Please design the wall that closes the front of a spraying drone's frame, between its top and bottom plates. It keeps spray and stalks out and supports the plates' front edges. It carries no flight load.

Datum: the frame's centre, y forward. The plates are 50 mm apart. Their edge runs from (±122.6, 244.6), where the arm sockets end, to a corner at (±99, 281) rounded to 60 mm, then in a shallow bow to y = 284.7 in the middle. The wall should follow that edge. Both plates have 3.4 mm holes at (±66, 277) for 2.9 x 9.5 mm tapping screws; the plates are 2 mm thick.

A compass sits just behind, within x = ±12, and reaches forward to y = 279. Nothing magnetic near it, please. We need 200 a year, and we don't buy injection moulds below 500.

With no mould allowed at 200 a year, I print the band from PA12 powder and paint it. Nylon doesn't disturb the compass, and printing needs no draft, so the wall stands square between the plates.

It is 2.5 mm thick and 50 mm high, and its outside follows the plates' edge. Each end stops about 0.4 mm short of the arm socket, which leaves room for tolerance. In the middle the inner face lies at y = 282.2, about 3 mm ahead of the compass.

Two columns, 7 by 8.5 mm, grow out of the wall at the screw positions. A 2.3 mm hole runs through each from top to bottom, so one feature serves both plates. After the 2 mm plate, 7.5 mm of each screw is left to cut into the nylon, with at least 2.3 mm of material round the hole.

CAD program (FreeCAD, mm):

```python
"""Nose band. x and y run from the frame's centre; z = 0 is the upper face of the bottom plate."""

import math
import FreeCAD as App
import Part
from FreeCAD import Vector

FRAME_H = 50
NOSE_Y = 286
NOSE_CORNER = (99, 281)
CORNER_ROOT = (150, 238)
CORNER_ANGLE = 60
BAND_WALL, BAND_SCREWS = 2.5, [(-66, 277), (66, 277)]
SOCKET_W = 54
SOCKET_NOSE = (8, 46)


def sin(angle):
    return math.sin(math.radians(angle))


def cos(angle):
    return math.cos(math.radians(angle))


def outline(corners):
    """A face of straight lines; a third number rounds that corner."""
    points = [Vector(c[0], c[1], 0) for c in corners]
    bends = []
    for i, (corner, point) in enumerate(zip(corners, points)):
        start, arc, end = point, [], point
        if len(corner) > 2:
            radius = corner[2]
            back = (points[i - 1] - point).normalize()
            ahead = (points[(i + 1) % len(points)] - point).normalize()
            half = back.getAngle(ahead) / 2
            start = point + back * (radius / math.tan(half))
            end = point + ahead * (radius / math.tan(half))
            middle = point + (back + ahead).normalize() * (radius / math.sin(half) - radius)
            arc = [Part.Arc(start, middle, end).toShape()]
        bends.append((start, arc, end))
    edges = []
    for (start, arc, end), following in zip(bends, bends[1:] + bends[:1]):
        edges += arc + [Part.LineSegment(end, following[0]).toShape()]
    return Part.Face(Part.Wire(edges))


def oblong(width, height, radius, at=(0, 0)):
    """The corners of a rectangle."""
    return [(at[0] + sx * width / 2, at[1] + sy * height / 2, radius) for sx, sy in ((-1, -1), (1, -1), (1, 1), (-1, 1))]


def prism(corners, height):
    return outline(corners).extrude(Vector(0, 0, height))


def beside(root, heading, x, y):
    """A point of a socket, in the plan of the frame."""
    return root[0] + x * cos(heading) - y * sin(heading), root[1] + x * sin(heading) + y * cos(heading)


BAND_END = beside(CORNER_ROOT, CORNER_ANGLE, -SOCKET_NOSE[0], SOCKET_W / 2)


def band():
    """The curved wall between two corner sockets, with a screw column at each side."""
    def plan(inset):
        end = (BAND_END[0] - 0.5 - inset * 0.6, BAND_END[1] - inset * 1.05)
        right = [end, (NOSE_CORNER[0] - inset * 0.55, NOSE_CORNER[1] - inset, 60 - inset)]
        return right + [(0, NOSE_Y - inset, 1000)] + [(-c[0], *c[1:]) for c in right[::-1]]
    shape = prism(plan(0) + plan(BAND_WALL)[::-1], FRAME_H)
    for x, y in BAND_SCREWS:
        shape = shape.fuse(prism(oblong(7, 8.5, 3, (x, y + 0.75)), FRAME_H)).removeSplitter()
        shape = shape.cut(Part.makeCylinder(2.3 / 2, FRAME_H, Vector(x, y, 0)))
    return shape


result = band()
Part.show(result)
```
